We need the top half of a palm-sized quadcopter's body, 300,000 a year. Datum: mid-craft on the ground, z up, nose toward −y, millimetres. The bottom half meets it at z 15.8, with 5.2 radius lobes round the arm pivots at (±18, ±18). Arms swing there 122° anticlockwise from the diagonals: 5.1 bore sleeves, 4.2 wide beams, tops at z 19.4. Two 0.5 leads rise inside each sleeve. An arm takes 10 N sideways, 15.5 out. Screws of 1.4 come up each pivot through a journal of the bottom half, which ends at z 15.2 and has a 3.2 socket for a post, its floor at z 14.1. The circuit board's top is at z 18.8, with screws at ±(6, 8.7) and 1.4 peg holes at ±(6, −8); its foam needs backing at (6.4, 3.2, 21.9), its aerial's end at (−1.5, 6, 21.6). A WiFi board plugs in under it, at z 15.7 to 16.5, and needs the peg at (6, −8) to guide it. A finger works the switch at (0, 10.4, 20.7): 1.2 N, 0.2 stroke. A 7 square camera looks forward at z 17 through a 6 barrel. The roof takes a 4.4 lamp lens at (0, −4.3) and a cover's 1.4 pegs at (±11, ±7.2). Propellers sweep above z 26.

Nearly everything hangs from this roof, so the shell is one ABS moulding, open downward, with 1.0 mm walls. One slide forms the 6.2 mm lens opening and its bezel.

At each pivot a 3 mm post takes the screw. Round it, an upper journal guides the sleeve with 0.1 mm play a side. A 50° gap in the journal lets the leads up. Beside the gap, a saddle runs down to z = 15.3 and bears the side load over more of the sleeve's height when the arm is on its open stop. The arm slots' flanks lean 3°, so the mould halves can shut there without slides.

The power key is a tongue inside a C-shaped slot. The slot runs on down the rear wall to z = 17, so a strip of wall, 0.9 mm thick at its foot, bends as the spring. The key's stem stops 0.2 mm above the switch.

Two pegs and two screw bosses hold the board. Ribs in the nose square up the camera, and a small V takes the aerial.

The model, in FreeCAD:

```python
"""Upper shell."""

import FreeCAD as App
import Part
from FreeCAD import Vector
from math import atan2, cos, radians, sin, sqrt, tan

PIVOT = 18  # arm pivots from the middle, in x and in y
ARM_LENGTH = 15.5  # pivot to rotor
FOLD = 122  # swing from open to folded, anticlockwise from above
HEIGHT = 30
ARMS = {"front right": -45, "rear right": 45, "rear left": 135, "front left": 225}  # heading of each open arm
WALL = 1.0
DRAFT = 1
FINE_DRAFT = 0.5
SHUT_OFF = 3  # lean of a window's edge, along which the halves of the mould shut on each other
INSIDE_R = WALL / 2
PLAY = 0.1  # on each side of a moulded running or glued fit
GRIP = 0.05  # on the diameter of a light press that only locates
LEAD_IN = 0.3
WAIST_X, WAIST_Y = 16.3, 14.3  # half width and half length between the lobes
LOBE_R = 5.2
SIDE_BLEND, END_BLEND = 5, 3.5  # from the waist into the lobes
BELLY_Z, SEAM_Z, CROWN_Z = 11.5, 15.8, 25
FLOOR_Z = BELLY_Z + WALL
CROWN_R = 96
WAIST_BEVEL_Z, WAIST_BEVEL = 21, 20  # where the shoulder bevel starts, and its angle
LOBE_BEVEL_Z, LOBE_BEVEL = 19.2, 23
NOSE_W, NOSE_Y, NOSE_RISE, NOSE_EDGE = 15.8, -16.6, 0.8, 1.6
NOSE_TAPER_Y, SPINE_Y, SPINE_W = -13.9, -10, 9.6
BROW_Z, BROW_BEVEL, BROW_EDGE = 22.2, 45, 0.8  # the facet over the lens: where it starts, its angle and its blend
CHIN_R, CHIN_Z = 10, 12.4
LENS_Z, LENS_D, BEZEL_D, BEZEL_H = 17, 6.2, 8.2, 0.7
LAMP_Y, LAMP_D, LAMP_GROOVE, LAMP_SEAT_Z = -4.3, 4.6, 0.45, 23.5
TAIL_W, TAIL_Y, TAIL_RISE, TAIL_EDGE = 11.4, 16.3, 0.9, 1.1
KEY_Y, KEY_R, KEY_SLOT, KEY_OPENING = 12.7, 3.0, 0.6, 90  # power key: a tongue inside a C-shaped slot
KEY_MARK_R, KEY_MARK_W, KEY_MARK_DEEP = 2.2, 0.4, 0.2
KEY_STEM_D, KEY_LEG_T = 1.4, 0.9  # the leg at its foot
KEY_LEG_Z = 17  # the slot runs on over the edge and down the rear wall: a tongue that ended on top would yield before the switch clicks
CAP_IN, CAP_OUT, CAP_W, CAP_RISE = 2.4, 4.7, 5, 0.65  # raised cap over each pivot
CAP_HEEL_R, CAP_TIP_R = 2.1, 1.3
PEG_X, PEG_Y, PEG_D, PEG_END_Z = 11, 7.2, 1.4, 22.6
ARM_Z1 = 19.4
ARM_W = 4.2
ROOT_R = 4
ROOT_BORE_R = 2.55  # the root is a sleeve that turns on a journal of each shell
POST_D, POST_Z = 3, 14.1
BOSS_Z, JOURNAL_Z = 15.2, 17.9  # the leads wind round the post between the two journals
WIRE_GAP_AT, WIRE_GAP = 190, 50  # where they rise through the upper journal, and that gap's angle
SADDLE_TO = 335  # from the gap to here the upper journal runs the whole way down, and bears the open stop's load
PILOT_D = 1.1
SCREW_L, PILOT_SPARE, POST_CORE_Z = 5, 0.55, 21  # each post is cored up to the roof
POD_R = 4.15
BOARD_T = 0.8
BOARD_Z = 18
BOARD_TOP = BOARD_Z + BOARD_T
MOUNT_X, MOUNT_Y, MOUNT_D = 6, 8.7, 3
BOARD_SCREWS = [(MOUNT_X, MOUNT_Y), (-MOUNT_X, -MOUNT_Y)]
BOARD_PEG_Y, BOARD_PEG_D, BOARD_PEG_BOSS_D, BOARD_PEG_Z = 8, 1.4, 2.4, 15.2  # the front peg also leads the WiFi board to its socket
BOARD_PEGS = [(MOUNT_X, -BOARD_PEG_Y), (-MOUNT_X, BOARD_PEG_Y)]
AERIAL_Z = 21.6
AERIAL_Y = 6
AERIAL_CLIP_X = -1.5
SWITCH_Y = 10.4
SWITCH_TOP = 1.9
KEY_GAP = 0.2  # the tolerances of stem and switch together
BAROMETER = (6.4, 3.2)
FOAM_D, FOAM_T = 4, 3  # free size; the barometer squeezes it by 28%
FOAM_SEAT_Z = BOARD_TOP + PLAY + FOAM_T
CAMERA_HOLDER = 7
CAMERA_HOLDER_Y = -13.1
CAMERA_BACK_Y = -10.9
CAMERA_RIB_Z, CAMERA_RIB_T = SEAM_Z, 0.95  # two ribs flank the square holder, and a cross rib levels its top
LEAD_D = 0.5
TALL = 40  # for cuts that run right through
UP = Vector(0, 0, 1)


def lean(height, angle=DRAFT):
    return height * tan(radians(angle))


def polar(r, angle):
    return r * cos(radians(angle)), r * sin(radians(angle))


def pivot_place(heading):
    """An arm's frame: the origin under its pivot, x along the open arm."""
    return App.Placement(Vector(*polar(PIVOT * sqrt(2), heading), 0), App.Rotation(UP, heading))


PIVOTS = [pivot_place(heading) for heading in ARMS.values()]


def at_pivots(shape):
    return [shape.transformed(place.toMatrix()) for place in PIVOTS]


def sector(start, end):
    """Corners of a wedge about the origin, from one angle to another."""
    return [(0, 0), *(polar(2 * ROOT_R, angle) for angle in (start, (start + end) / 2, end))]


def rectangle(x, y, width, length):
    """Corners of a rectangle about a centre."""
    return [(x - width / 2, y - length / 2), (x + width / 2, y - length / 2),
            (x + width / 2, y + length / 2), (x - width / 2, y + length / 2)]


def polygon(points, z):
    return Part.makePolygon([Vector(x, y, z) for x, y in points + points[:1]])


def grown(points, amount):
    """An anticlockwise polygon with its sides moved outwards and its corners kept sharp."""
    corners = [Vector(x, y, 0) for x, y in points]
    moved = []
    for before, corner, after in zip(corners[-1:] + corners[:-1], corners, corners[1:] + corners[:1]):
        n1 = (corner - before).cross(UP).normalize()
        n2 = (after - corner).cross(UP).normalize()
        p = corner + (n1 + n2) * (amount / (1 + n1.dot(n2)))
        moved.append((p.x, p.y))
    return moved


def tapered(points, z, height, angle):
    """A drafted prism on a polygon; it narrows upwards if the angle is positive."""
    top = grown(points, -lean(height, angle))
    return Part.makeLoft([polygon(points, z), polygon(top, z + height)], True, True)


def wire(curves):
    return Part.Wire([curve.toShape() for curve in curves])


def rounded(corners, z):
    """An open path through corners (x, y, radius), rounded at all but its two ends."""
    points = [Vector(x, y, z) for x, y, r in corners]
    curves, start = [], points[0]
    for i in range(1, len(points) - 1):
        corner, r = points[i], corners[i][2]
        back = (points[i - 1] - corner).normalize()
        ahead = (points[i + 1] - corner).normalize()
        half = back.getAngle(ahead) / 2
        touch, leave = corner + back * (r / tan(half)), corner + ahead * (r / tan(half))
        middle = corner + (back + ahead).normalize() * (r / sin(half) - r)
        curves += [Part.LineSegment(start, touch), Part.Arc(touch, middle, leave)]
        start = leave
    curves.append(Part.LineSegment(start, points[-1]))
    return curves


def top_edges(shape):
    """The edges of the spherical top."""
    return next(face for face in shape.Faces if isinstance(face.Surface, Part.Sphere)).Edges


def bottom_edge(shape):
    return min(shape.Edges, key=lambda edge: edge.CenterOfMass.z)


def body_plan(z, waist_in, lobe_in):
    """The body's outline at a height, set in at the waist and at the lobes."""
    x, y, r = WAIST_X - waist_in, WAIST_Y - waist_in, LOBE_R - lobe_in
    side_r, end_r = SIDE_BLEND + waist_in, END_BLEND + waist_in
    lobe = Vector(PIVOT, PIVOT, 0)
    side = Vector(x + side_r, PIVOT - sqrt((r + side_r) ** 2 - (x + side_r - PIVOT) ** 2), 0)
    end = Vector(PIVOT - sqrt((r + end_r) ** 2 - (y + end_r - PIVOT) ** 2), y + end_r, 0)
    side_touch, end_touch = (lobe + (centre - lobe).normalize() * r for centre in (side, end))
    side_start, end_stop = Vector(x, side.y, 0), Vector(end.x, y, 0)
    corner = [
        side_start,
        side + (side_start + side_touch - side * 2).normalize() * side_r,
        side_touch,
        lobe + Vector(*polar(r, 45), 0),
        end_touch,
        end + (end_touch + end_stop - end * 2).normalize() * end_r,
        end_stop,
    ]
    corners = [[Vector(sx * p.x, sy * p.y, z) for p in corner[::sx * sy]]
               for sx, sy in ((1, 1), (-1, 1), (-1, -1), (1, -1))]
    curves = []
    for i, points in enumerate(corners):
        curves += [Part.Arc(*points[k:k + 3]) for k in (0, 2, 4)]
        curves.append(Part.LineSegment(points[-1], corners[(i + 1) % 4][0]))
    return wire(curves)


def drafted_plan(z, wall):
    inset = wall + lean(abs(z - SEAM_Z))
    return body_plan(z, inset, inset)


def crown(rise):
    """All that lies under the body's spherical top, raised by rise."""
    ball = Part.makeSphere(CROWN_R + rise)
    # the poles and the seam stay clear of the top
    turn = App.Rotation(Vector(1, 0, 0), 90) * App.Rotation(UP, -90)
    ball.Placement = App.Placement(Vector(0, 0, CROWN_Z - CROWN_R), turn)
    return ball


def hull(wall):
    """The upper body: drafted sides, a bevelled shoulder and the crown. With a wall, the room inside it."""
    low, high = SEAM_Z, CROWN_Z + 0.2 - wall
    body = Part.makeLoft([drafted_plan(z, wall) for z in (low, high)], True, True)
    shoulder = Part.makeLoft([body_plan(z, wall + lean(z - WAIST_BEVEL_Z, WAIST_BEVEL), wall + lean(z - LOBE_BEVEL_Z, LOBE_BEVEL)) for z in (low, high)], True, True)
    body = body.common(shoulder).common(crown(-wall))
    if wall:
        body = body.makeFillet(INSIDE_R, top_edges(body))
    return body


def nose_plan(z, wall):
    edge, half = NOSE_EDGE + 0.3, SPINE_W / 2 - wall
    slip = wall * tan(atan2((NOSE_W - SPINE_W) / 2, SPINE_Y - NOSE_TAPER_Y) / 2)
    flank = [
        (NOSE_W / 2 - wall, NOSE_Y + wall, edge - wall),
        (NOSE_W / 2 - wall, NOSE_TAPER_Y - slip, edge - wall),
        (half, SPINE_Y - slip, edge + wall),
        (half, LAMP_Y, 0),
    ]
    curves = rounded([(-x, y, r) for x, y, r in reversed(flank)] + flank, z)
    curves.append(Part.Arc(Vector(half, LAMP_Y, z), Vector(0, LAMP_Y + half, z), Vector(-half, LAMP_Y, z)))
    return wire(curves)


def nose(wall):
    """The camera nose and the spine that runs back from it."""
    block = Part.makeLoft([nose_plan(z, wall + lean(z - SEAM_Z, FINE_DRAFT)) for z in (SEAM_Z, HEIGHT)], True, True)
    block = block.common(crown(NOSE_RISE - wall))
    block = block.makeFillet(NOSE_EDGE - wall, top_edges(block))
    brow = Vector(0, -cos(radians(BROW_BEVEL)), sin(radians(BROW_BEVEL)))
    above = Part.makeBox(TALL, TALL, TALL, Vector(-TALL / 2, -TALL / 2, 0))
    above.Placement = App.Placement(Vector(0, NOSE_Y, BROW_Z) - brow * wall, App.Rotation(Vector(1, 0, 0), 90 - BROW_BEVEL)) * above.Placement
    block = block.cut(above)
    if not wall:
        facet = next(f for f in block.Faces if isinstance(f.Surface, Part.Plane) and abs(f.Surface.Axis.dot(brow)) > 0.9999)
        block = block.makeFillet(BROW_EDGE, facet.Edges)
    return block


def tail_plan(z, side_in, rear_in):
    """The tail's outline at a height, set in at the sides and at the rear."""
    r = TAIL_W / 2 - side_in
    edge = max(TAIL_EDGE + 0.3 - side_in, INSIDE_R + 2 * PLAY)
    curves = rounded([(r, KEY_Y, 0), (r, TAIL_Y - rear_in, edge), (-r, TAIL_Y - rear_in, edge), (-r, KEY_Y, 0)], z)
    curves.append(Part.Arc(Vector(-r, KEY_Y, z), Vector(0, KEY_Y - r, z), Vector(r, KEY_Y, z)))
    return wire(curves)


def tail():
    """The raised pad of the power key, which overhangs the rear."""
    inset = lean(HEIGHT - SEAM_Z, FINE_DRAFT)
    block = Part.makeLoft([tail_plan(SEAM_Z, 0, 0), tail_plan(HEIGHT, inset, inset)], True, True)
    block = block.common(crown(TAIL_RISE))
    return block.makeFillet(TAIL_EDGE, top_edges(block))


def tail_room():
    """Inside the pad. The rear wall's inner face leans from the foot of the key's leg, where its two slots end."""
    foot, leg = lean(KEY_LEG_Z - SEAM_Z), HEIGHT - KEY_LEG_Z
    rows = ((SEAM_Z, 0, 0), (KEY_LEG_Z, foot, foot), (HEIGHT, foot + lean(leg, FINE_DRAFT), foot + lean(leg, SHUT_OFF)))
    room = Part.makeLoft([tail_plan(z, WALL + side, KEY_LEG_T + rear) for z, side, rear in rows], True, True)
    room = room.common(crown(TAIL_RISE - WALL))
    return room.makeFillet(INSIDE_R, top_edges(room))


def pivot_cap():
    heel = PIVOT * sqrt(2) - CAP_IN
    cap = Part.makeBox(CAP_IN + CAP_OUT, CAP_W, CROWN_Z - ARM_Z1, Vector(heel, -CAP_W / 2, ARM_Z1 + PLAY))
    for x, r in ((heel, CAP_HEEL_R), (heel + CAP_IN + CAP_OUT, CAP_TIP_R)):
        cap = cap.makeFillet(r, [e for e in cap.Edges if all(abs(v.X - x) < 1e-4 for v in e.Vertexes)
                                 and abs(e.Vertexes[0].Z - e.Vertexes[-1].Z) > 1])
    cap = cap.common(crown(CAP_RISE))
    return cap.makeFillet(CAP_RISE - 0.2, top_edges(cap))


def swing_room():
    """What an arm's beam sweeps, in the arm's frame. Its two flanks are the open and the folded stop; they lean from the seam, so that the beam bears next to floor and roof."""
    reach, flank, top = ARM_LENGTH - POD_R, polar(ARM_W / 2, FOLD + 90), ARM_Z1 + PLAY
    tip = polar(reach, FOLD)
    points = [(0, -ARM_W / 2), (reach, -ARM_W / 2), polar(reach, FOLD / 2), (flank[0] + tip[0], flank[1] + tip[1]), flank]
    middle = grown(points, lean(top - SEAM_Z, SHUT_OFF))
    return Part.makeLoft([polygon(points, FLOOR_Z), polygon(middle, SEAM_Z), polygon(points, top)], True, True)


def arc_slot(z, r, width, start, sweep, centre):
    middle, end = start + sweep / 2, start + sweep
    inner, outer = r - width / 2, r + width / 2

    def point(radius, angle):
        return Vector(*centre, z) + Vector(*polar(radius, angle), 0)

    return Part.Face(wire([
        Part.Arc(point(outer, start), point(outer, middle), point(outer, end)),
        Part.Arc(point(outer, end), point(r, end) + Vector(*polar(width / 2, end + 90), 0), point(inner, end)),
        Part.Arc(point(inner, end), point(inner, middle), point(inner, start)),
        Part.Arc(point(inner, start), point(r, start) + Vector(*polar(width / 2, start - 90), 0), point(outer, start)),
    ]))


def upper_skin():
    """The outside of the upper shell, as one solid."""
    cap = pivot_cap()
    caps = [cap.rotated(Vector(0, 0, 0), UP, angle) for angle in (45, 135, 225, 315)]
    skin = hull(0).multiFuse([nose(0), tail(), *caps]).removeSplitter()
    # power mark on the key
    mark_z = CROWN_Z + TAIL_RISE - 3
    mark = arc_slot(mark_z, KEY_MARK_R, KEY_MARK_W, 135, 270, (0, KEY_Y)).extrude(Vector(0, 0, 4))
    w, y0, y1 = KEY_MARK_W / 2, KEY_Y, KEY_Y + KEY_MARK_R * 1.2
    stroke = Part.Face(wire([
        Part.LineSegment(Vector(w, y0 + w, mark_z), Vector(w, y1 - w, mark_z)),
        Part.Arc(Vector(w, y1 - w, mark_z), Vector(0, y1, mark_z), Vector(-w, y1 - w, mark_z)),
        Part.LineSegment(Vector(-w, y1 - w, mark_z), Vector(-w, y0 + w, mark_z)),
        Part.Arc(Vector(-w, y0 + w, mark_z), Vector(0, y0, mark_z), Vector(w, y0 + w, mark_z)),
    ])).extrude(Vector(0, 0, 4))
    floor = crown(TAIL_RISE - KEY_MARK_DEEP)
    skin = skin.cut(mark.cut(floor)).cut(stroke.cut(floor))
    # groove round the lamp
    return skin.cut(Part.makeCylinder(LAMP_D / 2 + LAMP_GROOVE, 2, Vector(0, LAMP_Y, CROWN_Z + NOSE_RISE - 0.5)))


def camera_ribs():
    """Hang from the nose's roof; the camera's square holder slides in between them and under the cross rib."""
    top, flank = LENS_Z + CAMERA_HOLDER / 2, CAMERA_HOLDER / 2 + GRIP / 2
    low = flank + lean(top - CAMERA_RIB_Z, FINE_DRAFT)
    profile = [(low + LEAD_IN, CAMERA_RIB_Z), (low + CAMERA_RIB_T, CAMERA_RIB_Z), (low + CAMERA_RIB_T + lean(HEIGHT - CAMERA_RIB_Z, FINE_DRAFT), HEIGHT),
               (flank - lean(HEIGHT - top, FINE_DRAFT), HEIGHT), (low, CAMERA_RIB_Z + 2 * LEAD_IN)]
    rib = Part.Face(Part.makePolygon([Vector(x, CAMERA_BACK_Y, z) for x, z in profile + profile[:1]]))
    rib = rib.extrude(Vector(0, NOSE_Y - CAMERA_BACK_Y, 0))
    back = [(0, CAMERA_BACK_Y - 2 * LEAD_IN - flank), (flank + WALL / 2, CAMERA_BACK_Y - PLAY), (NOSE_W, CAMERA_BACK_Y - PLAY), (NOSE_W, 0), (0, 0)]
    rib = rib.cut(tapered(back, CAMERA_RIB_Z, HEIGHT - CAMERA_RIB_Z, FINE_DRAFT))
    cross = tapered(rectangle(0, CAMERA_HOLDER_Y + CAMERA_RIB_T / 2, CAMERA_HOLDER + CAMERA_RIB_T, CAMERA_RIB_T), top, HEIGHT - top, -FINE_DRAFT)
    return cross.multiFuse([rib, rib.mirror(Vector(0, 0, 0), Vector(1, 0, 0))])


def ceiling_bosses():
    """All that hangs from the upper shell's roof."""
    bosses = []
    drop = HEIGHT - BOARD_TOP
    rounds = [(x, y, BOARD_TOP, MOUNT_D / 2) for x, y in BOARD_SCREWS]
    rounds += [(x, y, BOARD_TOP, BOARD_PEG_BOSS_D / 2) for x, y in BOARD_PEGS]
    rounds.append((0, LAMP_Y, LAMP_SEAT_Z, LAMP_D / 2 + WALL - 0.2))
    for x, y, z, r in rounds:
        bosses.append(Part.makeCone(r, r + lean(drop, FINE_DRAFT), drop, Vector(x, y, z)))
    for x, y in BOARD_PEGS:
        bosses.append(Part.makeCone(BOARD_PEG_D / 2 - 0.4, BOARD_PEG_D / 2 - 1.3 * PLAY, 0.5, Vector(x, y, BOARD_PEG_Z)))
        bosses.append(Part.makeCone(BOARD_PEG_D / 2 - 1.3 * PLAY, BOARD_PEG_D / 2 - PLAY, BOARD_TOP - BOARD_PEG_Z - 0.5, Vector(x, y, BOARD_PEG_Z + 0.5)))
    for width, length in ((FOAM_D - 1, WALL), (WALL, FOAM_D)):
        bosses.append(Part.makeBox(width, length, 4, Vector(BAROMETER[0] - width / 2, BAROMETER[1] - length / 2, FOAM_SEAT_Z)))
    bosses.append(Part.makeCone(KEY_STEM_D / 2 - 0.1, KEY_STEM_D / 2, 6, Vector(0, SWITCH_Y + 0.1, BOARD_TOP + SWITCH_TOP + KEY_GAP)))
    # a V takes the aerial's free end as the board comes up
    clip = tapered(rectangle(AERIAL_CLIP_X, AERIAL_Y, WALL, 3.4 * WALL), AERIAL_Z - 2 * LEAD_D, HEIGHT - AERIAL_Z, -FINE_DRAFT)
    v_top = AERIAL_Z + LEAD_D / 2
    v_low, v_half = v_top - 2.5 * LEAD_D, WALL - 2.5 * LEAD_D / tan(radians(60))
    vee = [(-WALL, v_low), (WALL, v_low), (v_half, v_top), (-v_half, v_top), (-WALL, v_low)]
    vee = Part.Face(Part.makePolygon([Vector(AERIAL_CLIP_X - WALL, AERIAL_Y + y, z) for y, z in vee]))
    bosses.append(clip.cut(vee.extrude(Vector(2 * WALL, 0, 0))))
    return camera_ribs().multiFuse(bosses)


def pivot_post():
    """In the arm's frame: the screw post, which reaches down into the lower shell, with the upper journal and its saddle."""
    gap_from, gap_to, r = WIRE_GAP_AT - WIRE_GAP / 2, WIRE_GAP_AT + WIRE_GAP / 2, ROOT_BORE_R - PLAY
    origin, low = Vector(0, 0, 0), BOSS_Z + PLAY
    journal = Part.makeCone(r - lean(ARM_Z1 - low, FINE_DRAFT), r + lean(CROWN_Z - ARM_Z1, FINE_DRAFT), CROWN_Z - low, Vector(0, 0, low))
    journal = journal.makeChamfer(LEAD_IN, [bottom_edge(journal)]).rotated(origin, UP, WIRE_GAP_AT)
    # only the saddle reaches below the journal's own chamfered end
    end_r = r - lean(ARM_Z1 - JOURNAL_Z, FINE_DRAFT)
    end = Part.makeCone(end_r - LEAD_IN, end_r + LEAD_IN, 2 * LEAD_IN, Vector(0, 0, JOURNAL_Z)).rotated(origin, UP, WIRE_GAP_AT)
    under = Part.makeCylinder(ROOT_R, JOURNAL_Z + 2 * LEAD_IN - low, Vector(0, 0, low)).cut(end)
    under = under.cut(tapered(sector(gap_to + 1, SADDLE_TO), low, CROWN_Z - low, -FINE_DRAFT))
    gap = tapered(sector(gap_from, gap_to), JOURNAL_Z, CROWN_Z - JOURNAL_Z, FINE_DRAFT)
    journal = journal.cut(under).cut(gap)
    post = Part.makeCone(POST_D / 2, POST_D / 2 + lean(CROWN_Z - POST_Z, FINE_DRAFT), CROWN_Z - POST_Z, Vector(0, 0, POST_Z))
    post = post.makeChamfer(LEAD_IN, [bottom_edge(post)]).rotated(origin, UP, (gap_to + SADDLE_TO) / 2)
    return journal.fuse(post).removeSplitter()


def chin_plan(y):
    """The round underside of the nose, seen from the front."""
    half = sqrt(CHIN_R ** 2 - (CHIN_Z + CHIN_R - SEAM_Z) ** 2)
    left, right = Vector(-half, y, SEAM_Z), Vector(half, y, SEAM_Z)
    return Part.Face(wire([Part.Arc(left, Vector(0, y, CHIN_Z), right), Part.LineSegment(right, left)]))


def key_slots():
    """The slot round the power key, and the two that free a strip of the rear wall as its spring."""
    x, y = polar(KEY_R + KEY_SLOT / 2, 90 - KEY_OPENING / 2)
    legs = [tapered(rectangle(side * x, KEY_Y + y + KEY_R / 2, KEY_SLOT - PLAY, KEY_R), KEY_LEG_Z, HEIGHT - KEY_LEG_Z, -FINE_DRAFT) for side in (1, -1)]
    slot = arc_slot(CROWN_Z - 2.5, KEY_R + KEY_SLOT / 2, KEY_SLOT, 90 + KEY_OPENING / 2, 360 - KEY_OPENING, (0, KEY_Y))
    return slot.extrude(Vector(0, 0, 5)).multiFuse(legs)


room = hull(WALL).multiFuse([nose(WALL), tail_room(), *at_pivots(swing_room())])
room = room.cut(ceiling_bosses())
shell = upper_skin().cut(room)
roof = crown(-WALL / 2)
shell = shell.multiFuse([post.common(roof) for post in at_pivots(pivot_post())])

# chin plate, bezel and lens opening
chin = chin_plan(NOSE_Y + WALL).extrude(Vector(0, -WALL, 0))
chin = chin.common(Part.Face(nose_plan(CHIN_Z - 1, 0)).extrude(Vector(0, 0, TALL)))
shell = shell.fuse(chin)
forward = Vector(0, -1, 0)
shell = shell.fuse(Part.makeCone(BEZEL_D / 2, BEZEL_D / 2 - 0.6, BEZEL_H + 0.2, Vector(0, NOSE_Y + 0.2, LENS_Z), forward))
shell = shell.cut(Part.makeCylinder(LENS_D / 2, 3 * WALL, Vector(0, NOSE_Y + 1.5 * WALL, LENS_Z), forward))
shell = shell.cut(key_slots())

# seats of the lamp lens and the panel's pegs
shell = shell.cut(Part.makeCylinder(LAMP_D / 2, 5, Vector(0, LAMP_Y, LAMP_SEAT_Z)))
for x in (-PEG_X, PEG_X):
    for y in (-PEG_Y, PEG_Y):
        shell = shell.cut(Part.makeCylinder(PEG_D / 2 + PLAY, 5, Vector(x, y, PEG_END_Z - 0.5)))

# drafted pilot holes
pilot_r = PILOT_D / 2 + lean((SCREW_L - WALL) / 2, FINE_DRAFT)
pivot_points = [(place.Base.x, place.Base.y) for place in PIVOTS]
for z, places, end in ((POST_Z, pivot_points, POST_CORE_Z), (BOARD_TOP, BOARD_SCREWS, BOARD_Z + SCREW_L + PILOT_SPARE)):
    for x, y in places:
        shell = shell.cut(Part.makeCone(pilot_r, pilot_r - lean(end - z, FINE_DRAFT), end - z, Vector(x, y, z)))

result = shell.removeSplitter()
Part.show(result)
```
